Joins a gear motor to the shaft of a vacuum shutter, in air under the chamber. Heights count from the motor's mounting face; angles run anticlockwise from above, from the shafts' flats, with the shutter open.

- Motor shaft: 6 mm, tip at 21 mm, flat 0.5 mm deep from 9 mm up.
- Shutter shaft: 5.96 mm, in line above it, lower end at 24 mm, flat 0.5 mm deep and 8 mm long.
- End stops: the coupling carries a 4 mm radial pin at height 17 mm and 270.5°, reaching 23 mm from the axis.
- Home sensor: inductive, range 1.5 mm, face 11.7 mm from the axis at height 22.5 mm and 133°. It needs a plain steel target 0.7 mm away, and only there.
- Torque: 2 N m when the motor stalls against a stop.
- Room: heights 6 to 43 mm, radius 11 mm except for the pin and the sensor's target.
- 40 pieces a year.

One sleeve can join the shafts, carry the stop pin and show the sensor where the shutter stands. I turn it from 304 bar, which needs no plating, and ream one 6.02 mm bore right through, so both shafts share an axis. Its 20 mm length grips 8.5 mm of each shaft and leaves the 3 mm gap between their ends.

An M4 set screw 4.5 mm from each end bears on each flat. The wall of (16 − 6.02)/2 = 5 mm gives it seven turns of thread. A third M4 thread, level with the lower one, takes a long set screw as the stop pin; its inner end also bears on the motor shaft.

The sensor's target is the head of a plain steel M3 screw, 3 mm high. On a 16 mm sleeve its face stands 8 + 3 = 11 mm from the axis, 0.7 mm from the sensor. The sleeve itself stays 3.7 mm away, out of range. The screw's 4 mm shank ends inside the wall, clear of both shafts.

The part in build123d (millimetres):

```python
"""Coupling. z = 0 is its lower end, 12.5 mm above the motor's mounting face; the shafts' flats face +Y."""

from math import atan2, degrees
from build123d import *

SHAFT_D = 6
SLIP = 0.02  # oversize reamer, for bright bar or the shaft of a bought motor
SHUTTER_AT = (-66, -14)
SHUTTER_SWING = 85
SHUTTER_OPEN = degrees(atan2(-SHUTTER_AT[1], -SHUTTER_AT[0])) - SHUTTER_SWING
COUPLING_D = 16
COUPLING_L = 20
STOP_SCREW_Z = 4.5
DRIVE_FACING = 240
UP, DOWN = (Align.CENTER, Align.CENTER, Align.MIN), (Align.CENTER, Align.CENTER, Align.MAX)


def facing_y(y, x=0, z=0):
    return Pos(x, y, z) * Rot(-90 if y > 0 else 90, 0, 0)


COUPLING_HOLES = [facing_y(COUPLING_D / 2, 0, z) for z in (4.5, COUPLING_L - 4.5)]
HOME_FLAG = Rot(0, 0, DRIVE_FACING - SHUTTER_OPEN) * facing_y(-COUPLING_D / 2, 0, COUPLING_L / 2)
SHUTTER_STOP = Rot(0, 0, DRIVE_FACING - SHUTTER_OPEN - SHUTTER_SWING / 2) * facing_y(COUPLING_D / 2, 0, STOP_SCREW_Z)


def disc(diameter, low, high, mode=Mode.ADD):
    with Locations((0, 0, low)):
        Cylinder(diameter / 2, high - low, align=UP, mode=mode)


def bore(diameter, low, high):
    disc(diameter, low, high, Mode.SUBTRACT)


def drill(places, diameter, depth):
    with Locations(*places):
        Cylinder(diameter / 2, depth, align=DOWN, mode=Mode.SUBTRACT)


with BuildPart() as coupling:
    disc(COUPLING_D, 0, COUPLING_L)
    bore(SHAFT_D + SLIP, 0, COUPLING_L)
    chamfer(coupling.edges().filter_by(GeomType.CIRCLE), 0.4)
    drill([*COUPLING_HOLES, SHUTTER_STOP], 4, COUPLING_D / 2)
    drill([HOME_FLAG], 3, COUPLING_D / 2)

result = coupling.part
```
